A plastic piston pushes a thin steel spindle, and the force has to be spread between them. That is this washer's job.

Measure down from the underside of the piston's crown. The crown is flat there, inside a 26 mm bell whose corner has a 2 mm fillet. The spindle's shoulder is 4.5 mm below. The shoulder is 7.95 mm across with a 0.5 mm chamfer, and a 5 mm stem rises from it through your part.

A return spring, 24.5 mm outside and 18.9 mm inside, pushes up from below with 163 to 239 N. Its end should lie 2 to 3 mm under the crown, and it must stay centred. The piston pushes down with up to 1,960 N and moves 8 mm. Clean air, up to 140 °C. We need 5,000 a year.

The plastic must not rest on the spindle's narrow shoulder alone, so a stiff steel disc carries the crown almost out to the bell's wall. It is turned from 303 bar, which cuts freely.

The top is flat to 22 mm in diameter, then falls 0.8 mm to the edge and so clears the fillet in the corner. The rim is 24.5 mm across, and its lower face, 2.5 mm under the crown, is the spring's seat. Below it an 18 mm hub enters the spring with 0.45 mm of play and centres it.

The hub makes the middle 4.5 mm thick, where the bending is greatest. With the push at 11 mm radius and the shoulder at about 3 mm, the moment across a diameter is 1,960 × 8 / π = 5,000 N mm. On the hub's section alone, 12.9 × 4.5² / 6 = 43.5 mm³, that is 115 MPa. The 5.1 mm bore locates it on the stem.

CAD program (OpenSCAD, mm):

```openscad
// Support washer. Carries the piston's crown out to its fillet, and seats the return spring.

$fn = 96;

EDGE = 0.5;
BELL_D = 26;
CROWN_R = 2;
SUPPORT_BORE = 5.1;
SUPPORT_D = 24.5;
SUPPORT_T = 4.5;
SUPPORT_HUB = 18;
SUPPORT_RIM = 2.5;

SUPPORT_BELOW = [
    [SUPPORT_HUB / 2 - EDGE, -SUPPORT_T],
    [SUPPORT_HUB / 2, EDGE - SUPPORT_T],
    [SUPPORT_HUB / 2, -SUPPORT_RIM],
    [SUPPORT_D / 2, -SUPPORT_RIM]
];
SUPPORT_ABOVE = [
    [SUPPORT_D / 2, -0.8],
    [BELL_D / 2 - CROWN_R, 0]
];

module washer() {
    rotate_extrude()
        polygon(concat(
            [[SUPPORT_BORE / 2, -SUPPORT_T]],
            SUPPORT_BELOW,
            SUPPORT_ABOVE,
            [[SUPPORT_BORE / 2, 0]]
        ));
}

washer();
```
